- Inner half of a manta figure's right wing. It swings on the body, carries the outer half, and is worked by a rod from below.
- Datum: front end of the body hinge's axis; x outward, y aft, z up; mm.
- Body hinge: 2.5 mm pin along y. The body's 6 mm knuckles fill y 0 to 11.85 and 30.15 to 42.
- Outer hinge: parallel, from (29.5, 3, 1), 22 long, 1.4 mm pin with a knurl at its rear end, 0.2 mm over its diameter. The outer half's 3.2 mm knuckle fills 6.65 to 15.35 of it and turns up by 41°; with the rods off it also folds 40° down.
- Own rod: 1 mm thick, eye 3.8 wide, in the plane y 13.5. Its 1.6 x 6 screw pin sits at (2.5, -8); up to 38 N.
- The outer half's rod, 1 mm thick, passes close underneath at y 18 to a 6 mm wide lug below the outer hinge.
- Swing: 8.5° down to 24° up, 46 times a minute, in dry rooms.
- Yearly need: 50.

The part joins two hinges, a rod mount and a faceted skin, so I print it in PA12 powder and ream the bores in one jig. The leaf is solid. It tapers from 11 mm thick at the root to about 4 mm at the outer hinge, and its chord from 58.5 to 26 mm.

The middle knuckle on the body hinge is 17.7 mm long and bored 2.7 mm, so it runs freely on the 2.5 mm pin. The two end knuckles of the outer hinge hold their pin instead: its knurl cuts into the rear one. The front one is blind, to hide it.

Two cheeks, 6 mm wide over all, hang down to the rod's pin. Their 1.6 mm slot has chamfered lips that lead the eye in, and a web that stops it in line with the bore. The rear cheek has a small pilot, in which the screw pin forms its thread.

A 3 mm wide groove underneath clears the passing rod. A 7 mm wide relief at the outer edge clears the neighbour's lug when the wing is folded down for service.

The model, in CadQuery:

```python
"""Right inner wing."""

import math
import cadquery as cq

ELBOW_X, ELBOW_Y, ELBOW_Z = 29.5, 3, 1  # front end of the outer hinge, in the wing frame
ROOT = dict(barrel=6, length=42, end=12, gap=3.4, web=3)
ELBOW = dict(barrel=3.2, length=22, end=6.5, gap=2, web=1.6)
ROOT.update(pin=2.5, pin_length=35.5, stub=1.5)
ELBOW.update(pin=1.4, pin_length=20, stub=1.2)
KNUCKLE_PLAY = 0.3  # between knuckles
RUN = 0.2  # a bore is this much wider than its pin where it runs
UNDERSIZE = 0.02  # a hole prints small: it is drawn this much under the drill or reamer that finishes it
EDGE = 0.2
INNER_ROWS = [
    [(ROOT["gap"], y, z) for y, z in [(53, -0.5), (45, 4), (22, 6), (12, 4.5), (1, 4.5), (-1, 4), (-4.5, 1.5), (-5.5, -0.5), (-3.5, -2.5), (-1, -3.5), (5.5, -5), (22, -5), (45, -3)]],
    [(12.5, 40.5, -0.5), (12.5, 35.5, 3), (12, 20, 4), (11.5, 11.5, 3.5), (11.5, 4, 3.5), (11, 2, 3), (9.5, -1.5, 1.5), (9, -3.5, -0.5), (9.5, -1.5, -2), (10.5, 1, -3), (11.5, 6, -3.5), (12, 20, -3.5), (12.5, 35.5, -2)],
    [(ELBOW_X - ELBOW["gap"], y, z) for y, z in [(26, 0.5), (23.5, 2.2), (16, 2.2), (10.5, 2.2), (5, 2), (3.5, 1.8), (1, 0.8), (0, -0.3), (1.5, -1.2), (3.5, -1.6), (6, -1.6), (16, -0.8), (23.5, -0.4)]],
]
ROD_THICK = 1
ROD_SEAT = 1.6
INNER_ROD_Y, OUTER_ROD_Y = 13.5, 18  # the rods' planes, in the wing frame
INNER_HORN = (2.5, -8)
INNER_FOOT = [(ROOT["gap"], -3), (10, -3)]
CLEVIS_WIDE, CLEVIS_R, SMALL_END_R = 6, 2, 1.9
CLEVIS_LEAD, WEB_FROM = 0.6, 0.6  # the cheeks' lead-in, and where the web begins on which the rod's eye stops in line with the bore
CLEVIS_BORE = 1.65
ROD_ROOM = 1
GROOVE = [(0, -3), (24, -1.6), (24, -6), (0, -6)]  # under the inner wing, for the outer rod
RELIEF = [(23, -2), (25, 0), (ELBOW_X, 0), (ELBOW_X, -2)]  # under its outer edge, for the clevis when the outer wing folds down
PILOT_D = 1.35
TIP_ROOM = 0.7


def faceted(rows):
    """A low-poly loft: triangles from row to row, each quadrilateral parted on its shorter diagonal; the ends are capped."""
    count = len(rows[0])
    rows = [[cq.Vector(*p) for p in row] for row in rows]
    triangles = [(sum(row, cq.Vector()) * (1 / count), row[k - 1], row[k]) for row in (rows[0], rows[-1]) for k in range(count)]
    for near, far in zip(rows, rows[1:]):
        for k in range(count):
            a, b, c, d = near[k - 1], near[k], far[k], far[k - 1]
            shorter = (round((a - c).Length, 6), abs(a.x)) < (round((b - d).Length, 6), abs(b.x))
            triangles += [(a, b, c), (a, c, d)] if shorter else [(a, b, d), (b, c, d)]
    facets = [
        cq.Face.makeFromWires(cq.Wire.makePolygon(t, close=True))
        for t in triangles
        if (t[1] - t[0]).cross(t[2] - t[0]).Length > 1e-6
    ]
    solid = cq.Solid.makeSolid(cq.Shell.makeShell(facets)).fix().clean()
    return cq.Workplane(obj=solid)


def knuckle_spans(hinge):
    """From and to along the hinge: the front, middle and rear knuckle."""
    first, second, play = hinge["end"], hinge["length"] - hinge["end"], KNUCKLE_PLAY / 2
    return (0, first - play), (first + play, second - play), (second + play, hinge["length"])


def knuckle_bore(hinge, which):
    return hinge["pin"] + (RUN if which == 1 else 0)


def as_printed(diameter):
    """The diameter of a hole before it is drilled or reamed to that diameter."""
    return diameter - UNDERSIZE


def bore_floor(hinge):
    """Where along the hinge the front knuckle's blind bore ends."""
    return hinge["length"] + hinge["stub"] - hinge["pin_length"] - TIP_ROOM


def knuckle(hinge, which, toward):
    """The front (0), middle (1) or rear (2) knuckle along Y, on a web to the leaf on that side. The front one is blind and drilled in line with the rear one, which takes the pin's knurl."""
    start, end = knuckle_spans(hinge)[which]
    bore = knuckle_bore(hinge, which)
    bottom = bore_floor(hinge) if which == 0 else start
    reach = hinge["gap"] + 0.5
    return (
        cq.Workplane("XZ", origin=(0, start, 0))
        .circle(hinge["barrel"] / 2)
        .extrude(start - end)
        .moveTo(toward * reach / 2, 0)
        .rect(reach, hinge["web"])
        .extrude(start - end)
        .copyWorkplane(cq.Workplane("ZX", origin=(0, end, 0)))
        .cskHole(as_printed(bore), bore + hinge["pin"] / 5, 90, depth=end - bottom)
    )


def clevis(horn, foot, y):
    """Two cheeks that hang from a wing to its rod's pin. Their round ends lead the rod's eye in, and the web between them seats it."""
    inner, outer = foot
    nose, heel = (
        (horn[0] + CLEVIS_R * math.cos(angle), horn[1] + CLEVIS_R * math.sin(angle))
        for angle in (tangent_angle(horn, inner, 1), tangent_angle(horn, outer, -1))
    )
    round_ends = (
        cq.Workplane("XZ", origin=(0, y - ROD_SEAT / 2, 0))
        .moveTo(*horn)
        .circle(CLEVIS_R)
        .extrude((CLEVIS_WIDE - ROD_SEAT) / 2)
        .faces(">Y")
        .edges()
        .chamfer(CLEVIS_LEAD)
        .mirror("XZ", (0, y, 0), union=True)
    )
    arms = (
        cq.Workplane("XZ", origin=(0, y, 0))
        .polyline([inner, nose, horn, heel, outer])
        .close()
        .extrude(CLEVIS_WIDE / 2, both=True)
    )
    web = (
        cq.Workplane("XZ", origin=(0, y, 0))
        .moveTo(horn[0] + WEB_FROM, horn[1])
        .rect(outer[0], outer[0], centered=False)
        .extrude(ROD_SEAT / 2, both=True)
    )
    eye = (
        cq.Workplane("XZ", origin=(0, y, 0))
        .moveTo(*horn)
        .circle(SMALL_END_R + RUN)
        .extrude(ROD_SEAT / 2, both=True)
    )
    slot = (  # the slot, less the web
        cq.Workplane("XZ", origin=(0, y, 0))
        .moveTo(*horn)
        .circle(outer[0])
        .extrude(ROD_SEAT / 2, both=True)
        .cut(web)
        .union(eye)
    )
    return (
        round_ends.union(arms)
        .cut(slot)
        .copyWorkplane(cq.Workplane("XZ", origin=(0, y - CLEVIS_WIDE / 2, 0)))
        .pushPoints([horn])
        .cskHole(as_printed(CLEVIS_BORE), CLEVIS_BORE + 2 * EDGE, 90, depth=CLEVIS_WIDE / 2)
        .copyWorkplane(cq.Workplane("XZ", origin=(0, y + ROD_SEAT / 2, 0)))
        .pushPoints([horn])
        .circle(CLEVIS_BORE / 2)
        .extrude(CLEVIS_WIDE / 2, combine="cut")
        .pushPoints([horn])
        .cskHole(as_printed(PILOT_D), CLEVIS_BORE, 90, depth=CLEVIS_WIDE / 2)
    )


def tangent_angle(centre, corner, way):
    """Where a straight edge from the corner meets a clevis's round end."""
    x, y = corner[0] - centre[0], corner[1] - centre[1]
    return math.atan2(y, x) + way * math.acos(CLEVIS_R / math.hypot(x, y))


groove = (
    cq.Workplane("XZ", origin=(0, OUTER_ROD_Y, 0))
    .polyline(GROOVE)
    .close()
    .extrude(ROD_THICK / 2 + ROD_ROOM, both=True)
)
relief = (
    cq.Workplane("XZ", origin=(0, OUTER_ROD_Y, 0))
    .polyline(RELIEF)
    .close()
    .extrude(CLEVIS_WIDE / 2 + KNUCKLE_PLAY + RUN, both=True)
)

wing = faceted(INNER_ROWS).cut(groove).cut(relief).union(knuckle(ROOT, 1, 1))
for which in (0, 2):
    wing = wing.union(knuckle(ELBOW, which, -1).translate((ELBOW_X, ELBOW_Y, ELBOW_Z)))
wing = wing.union(clevis(INNER_HORN, INNER_FOOT, INNER_ROD_Y))

result = wing
```
